At the left corner of each end of a pallet shuttle, seen from outside, a cap must cover the end plate and let two sensors see out. X counts outward from the centre line, heights from the shuttle's underside, depth forward from the plate's face.

- Plate: 8 mm thick, outer edge at X 471 from height 70 up, top at 175, corner radius 30. Its edges must be covered. It may be drilled.
- Next panel: ends at X 313.5, heights 70 to 180, crowned 20.5 deep.
- A rubber bumper, 16 mm high, runs on from that panel at height 105, its back at depth 13. Its round end reaches X 468. It may pass on 2 kN.
- Laser: X 446, height 82; free view 36 x 9 mm.
- Flat sensor on the plate: 34 x 16 x 10 mm, its corners rounded to 2 mm, at X 449, height 132.5. Its 3.5 mm lead runs to a hole at X 380, height 128.
- Outer limits: X 485, height 183.
- No visible screws. 600 a year.

The cap wraps round two edges and a corner, and its face is crowned, so neither bent sheet nor a cut profile gives the shape. For 600 a year I mill it from 6061 block; a die wouldn't pay.

A wall 4 mm thick reaches 7.5 mm back round the plate and clears its edges by 1 mm. The outer corner has a radius of 35 mm. The face is crowned to 17.5 mm, so it stands 3 mm behind the next panel and a small mismatch doesn't show.

A groove 16.4 mm wide carries the bumper on to its round end. Two M5 threads open into its floor; their screws come from behind the plate, and the bumper hides them.

Behind the upper face a pocket 7 mm deep makes room for the flat sensor's lead. Windows of 38 x 10 and 35 x 17 mm open the view for laser and sensor.

CAD program (CadQuery, mm):

```python
"""Window cap, seen from outside. X runs to the right from the centre line, so the cap stands at negative X; Y is the height, Z the depth from the plate's face."""

import cadquery as cq

FRAME_TOP = 178
DECK_OUT = 476
COVER_T = 2
COVER_TOP = FRAME_TOP + COVER_T
FACE_LOW, FACE_MID, FACE_R, FACE_BACK = 70, 125, 220, -7.5
CAP_IN, CAP_CROWN, CAP_R, CAP_EDGE_R, CAP_WALL = 313.8, 17.5, 35, 5, 4
CAP_HOLLOW, CAP_HOLLOW_X, CAP_HOLLOW_Z = 7, (325, 468), (119, 168)
BUMPER_Z = 105
BUMPER_H = 16
BUMPER_X = 460
BUMPER_SEAT = 13
BUMPER_PLAY = 0.4
CAP_SCREWS_X = (415, 455)
CAP_SCREW_D = 5
GAP_EYE_AT = (-449, 132.5)
GAP_EYE_WINDOW = (35, 17)
LASER_X, LASER_Z, LASER_WINDOW = 446, 82, (38, 10)


def cap_block(depth, inset=0, past=0):
    """The corner cap from the front, its top and outer side inset; past: how far the other two sides run on."""
    return (
        cq.Workplane("XY", origin=(inset - DECK_OUT, FACE_LOW - past, FACE_BACK))
        .box(DECK_OUT - inset - CAP_IN + past, COVER_TOP - inset - FACE_LOW + past, depth, centered=False)
        .edges("<X and >Y")
        .fillet(CAP_R - inset)
    )


def window(at, size):
    return (
        cq.Workplane("XY")
        .moveTo(*at)
        .rect(*size)
        .extrude(CAP_CROWN + 1)
        .edges("|Z")
        .fillet(2.1)
    )


face = (
    cq.Workplane("YZ")
    .moveTo(FACE_MID, CAP_CROWN - FACE_R)
    .circle(FACE_R)
    .extrude(1.5 * DECK_OUT, both=True)
)

(x0, x1), (y0, y1) = CAP_HOLLOW_X, CAP_HOLLOW_Z
hollow = (
    cq.Workplane("XY", origin=(-x1, y0, 0))
    .box(x1 - x0, y1 - y0, CAP_HOLLOW, centered=False)
    .edges("|Z and (not (<X and >Y))")
    .fillet(6.5)
    .edges("<X and >Y")
    .fillet(CAP_R - 10)
)

groove = (
    cq.Workplane("XY", origin=(0, 0, BUMPER_SEAT))
    .moveTo(-(BUMPER_X + CAP_IN - 20) / 2, BUMPER_Z)
    .slot2D(BUMPER_X - CAP_IN + 20 + BUMPER_H + BUMPER_PLAY, BUMPER_H + BUMPER_PLAY)
    .extrude(CAP_CROWN)
)

# Threads are plain, at the major diameter.
screws = (
    cq.Workplane("XY")
    .pushPoints([(-x, BUMPER_Z) for x in CAP_SCREWS_X])
    .circle(CAP_SCREW_D / 2)
    .extrude(BUMPER_SEAT)
)

cap = (
    cap_block(CAP_CROWN - FACE_BACK + 1)
    .intersect(face)
    .faces(">Z")
    .edges("not (>X or <Y)")
    .fillet(CAP_EDGE_R)
    .cut(cap_block(-FACE_BACK, CAP_WALL, 10))  # room for the end plate
    .cut(hollow)
    .cut(groove)
    .cut(window((-LASER_X, LASER_Z), LASER_WINDOW))
    .cut(window(GAP_EYE_AT, GAP_EYE_WINDOW))
    .cut(screws)
)

result = cap
```
